Behind the window of a gas heater's front panel, a ceramic plate glows at 850 °C. This part throws its heat forward, closes the space round it and helps to clamp it.

Datum: window centre; u across, v up, depth behind the panel's back face, in mm.
- Window 206 x 128, corners 14.
- Panel holes, 3.4, for 2.9 tapping screws from the front: (±108, ±45); the guard's at u ±33 and ±99, v ±69.
- Plate 130 x 90, its face 20.6 deep. Its outer 5 mm may be covered.
- The burner box behind is held by M3 screws at (±72, ±30), heads toward the window.
- A pilot burner, 7 across, comes up from below at u 0, with 5 mm probes at u ±11, all 10.5 deep.
- Room: u within ±117, v within ±76.

Number a year: 60,000.

Heat and reflection ask for a bright metal that doesn't rust or need a coating: 0.6 mm stainless 430. At this volume it is drawn as one pan, then trimmed and pierced.

The pan's mouth is 202 x 124, just inside the window, and its floor is 156 x 98. All four walls open outward, which turns side heat forward and lets the punch withdraw. The floor's back lies on the plate's face, 20.6 deep. Its opening of 120 x 80 covers 5 mm of the plate all round and so holds it against the burner box. Four 3.4 holes in the floor take the box's screws.

The flat rim is 226 x 148. Twelve drawn collars in it give the tapping screws 1.3 mm of depth, so no loose nuts are needed. A slot of 34 x 11 in the lower wall lets in the pilot and probes, with 3.5 mm outside each probe.

CAD program (FreeCAD, mm):

```python
"""Reflector."""

import FreeCAD as App
import Part
from FreeCAD import Vector

T = 0.5  # housing sheet
PAN_T = 0.6
PILOT = 2.2
CLEAR = 3.4
COLLAR_HOLE, COLLAR_H = 2.3, 0.7  # collars drawn in thin sheet give the screws a whole turn of thread
WINDOW_W, WINDOW_H, WINDOW_R, REFLECTOR_RIM, REFLECTOR_DEEP = 206, 128, 14, 10, 20
BACK_W, BACK_H = 160, 102  # the reflector's floor is 4 less each way
PLATE_W = 130
PLATE_H = 90
PLATE_LAP = 5
REFLECTOR_SCREWS = [(s * (WINDOW_W / 2 + 5), v) for s in (-1, 1) for v in (-45, 45)]
PLENUM_SCREWS = [(s * (PLATE_W / 2 + 7), v) for s in (-1, 1) for v in (-30, 30)]
PILOT_Z = -11
PROBE_X = 11
BOWS_X = (-99, -33, 33, 99)
GUARD_SCREWS = [(x, s * (WINDOW_H / 2 + 5)) for x in BOWS_X for s in (-1, 1)]


def rounded_rect(w, h, r, z=0):
    x, y = w / 2 - r, h / 2 - r
    centres = [(x, y), (-x, y), (-x, -y), (x, -y)]
    arcs = [
        Part.makeCircle(r, Vector(cx, cy, z), Vector(0, 0, 1), 90 * i, 90 * (i + 1))
        for i, (cx, cy) in enumerate(centres)
    ]
    edges = []
    for i, arc in enumerate(arcs):
        edges += [Part.makeLine(arcs[i - 1].Vertexes[-1].Point, arc.Vertexes[0].Point), arc]
    return Part.Wire(edges)


def pierce(points, z, d, reach=2.5):
    """Cutters for holes of diameter d through the sheet at height z."""
    return [Part.makeCylinder(d / 2, 2 * reach, Vector(x, y, z - reach)) for x, y in points]


def reflector_form(off):
    """The rim's face lies on z = 0, the hollow goes down."""
    floor_z = -off - REFLECTOR_DEEP
    top = rounded_rect(WINDOW_W - 4 + off, WINDOW_H - 4 + 0.7 * off, WINDOW_R, -off)
    floor = rounded_rect(BACK_W - 4 + off, BACK_H - 4 + 0.7 * off, WINDOW_R - 4, floor_z)
    rim_w, rim_h = WINDOW_W + 50, WINDOW_H + 50
    rim = Part.makeBox(rim_w, rim_h, 5 + off, Vector(-rim_w / 2, -rim_h / 2, -off))
    form = Part.makeLoft([top, floor], True, True).fuse(rim)
    form = form.makeFillet(2 + off, [e for e in form.Edges if e.CenterOfMass.z < floor_z + 0.1])
    mouth = []
    for edge in form.Edges:
        c = edge.CenterOfMass
        if abs(c.z + off) < 0.1 and abs(c.x) < WINDOW_W / 2 and abs(c.y) < WINDOW_H / 2:
            mouth.append(edge)
    form = form.makeFillet(2.5 - off, mouth)
    collars = [
        Part.makeCylinder(COLLAR_HOLE / 2 + off, COLLAR_H, Vector(x, y, -off - COLLAR_H))
        for x, y in REFLECTOR_SCREWS + GUARD_SCREWS
    ]
    return form.fuse(collars)


PILOT_SLOT = (2 * PROBE_X + 12, 11)

down = Vector(0, 0, -REFLECTOR_DEEP - 5)
outline = Part.Face(
    rounded_rect(WINDOW_W + 2 * REFLECTOR_RIM, WINDOW_H + 2 * REFLECTOR_RIM, WINDOW_R)
).extrude(down)
opening = Part.Face(
    rounded_rect(PLATE_W - 2 * PLATE_LAP, PLATE_H - 2 * PLATE_LAP, 4)
).extrude(down)
pilot_slot = (
    Part.Face(rounded_rect(*PILOT_SLOT, 3))
    .rotated(Vector(0, 0, 0), Vector(1, 0, 0), 90)
    .translated(Vector(0, 0, PILOT_Z + T))
    .extrude(Vector(0, -WINDOW_H, 0))
)

result = (
    reflector_form(PAN_T)
    .cut(reflector_form(0))
    .common(outline)
    .cut(opening)
    .cut(pilot_slot)
    .cut(pierce(REFLECTOR_SCREWS + GUARD_SCREWS, -COLLAR_H, PILOT))
    .cut(pierce(PLENUM_SCREWS, -REFLECTOR_DEEP, CLEAR))
)
Part.show(result)
```
